Under the deck of a cart-lifting robot, two cross members hang on lead screws and carry the deck's frame. 300 a year; front and rear are alike.

Measure from the member's middle, on the line of the screws. Screw nuts sit at ±135: body 32 mm, flange below, four M6 screws on a 47 mm circle. Guide bushes sit at ±188: body 32 mm, flange above, four M5 screws on a 43 mm circle. The bodies need 1 mm of room all round for welding errors, and with their screws loose they must still shift 0.25 mm to find their places.

Upright plates of the deck frame stand along the member, 39 mm either side of the line; rails above reach out to ±248. Each nut lifts up to 1.75 kN.

A sensor looks at the edge 45 mm from the line on the outer side. Two belt-idler screws, at ±58 and 25.5 mm inward of the line, must be reachable from above. Keep within 52 mm of the line inward.

The upright plates already give height, so the member itself can be flat: 8 mm S355, 496 × 90 mm, laser-cut. Its width puts the sensed edge 45 mm from the screws, and its ends lie flush with the rails.

Between the uprights a nut bends the plate over a 78 mm span: 1,750 × 78/4 = 34,000 N mm. About 40 mm of plate width beside the bore carries this, which gives some 80 MPa.

All four bores are 34 mm, so the 32 mm bodies have 1 mm of room all round. Only the screws hold nuts and bushes. Their holes are drilled after welding, through one jig for both members: 6.6 mm clearance for the nuts and M5 threads for the bushes. A window of 150 × 70 mm in the middle lets a key down to the idler screws.

The part in build123d (millimetres):

```python
"""Lift beam."""

import math
from build123d import *

PAD_X = 228
SCREW_X = 135
POST_X = 188
NUT_PCD = 47
GUIDE_PCD = 43
SEAT_D = 34
BEAM_T = 8
BEAM_W = 90
BEAM_WINDOW = (150, 70)
LIFT_RAIL = (40, 820, 40)
BEAM_X = PAD_X + LIFT_RAIL[0] / 2
CLEAR = {3: 3.4, 4: 4.5, 5: 5.5, 6: 6.6, 8: 9, 12: 13.5}


def circle_of(pcd, count, first=0):
    return [(pcd / 2 * math.cos(math.radians(first + 360 * k / count)), pcd / 2 * math.sin(math.radians(first + 360 * k / count))) for k in range(count)]


def round_each(centres, pattern):
    return [(x + u, y + v) for x, y in centres for u, v in pattern]


BEAM_NUTS, BEAM_GUIDES = [(-SCREW_X, 0), (SCREW_X, 0)], [(-POST_X, 0), (POST_X, 0)]

with BuildPart() as beam:
    with BuildSketch():
        RectangleRounded(2 * BEAM_X, BEAM_W, 4)
        RectangleRounded(*BEAM_WINDOW, 8, mode=Mode.SUBTRACT)
        for places, d in ((BEAM_NUTS + BEAM_GUIDES, SEAT_D), (round_each(BEAM_NUTS, circle_of(NUT_PCD, 4, 45)), CLEAR[6]), (round_each(BEAM_GUIDES, circle_of(GUIDE_PCD, 4, 45)), 5)):
            with Locations(*places):
                Circle(d / 2, mode=Mode.SUBTRACT)
    extrude(amount=BEAM_T)

result = beam.part
```
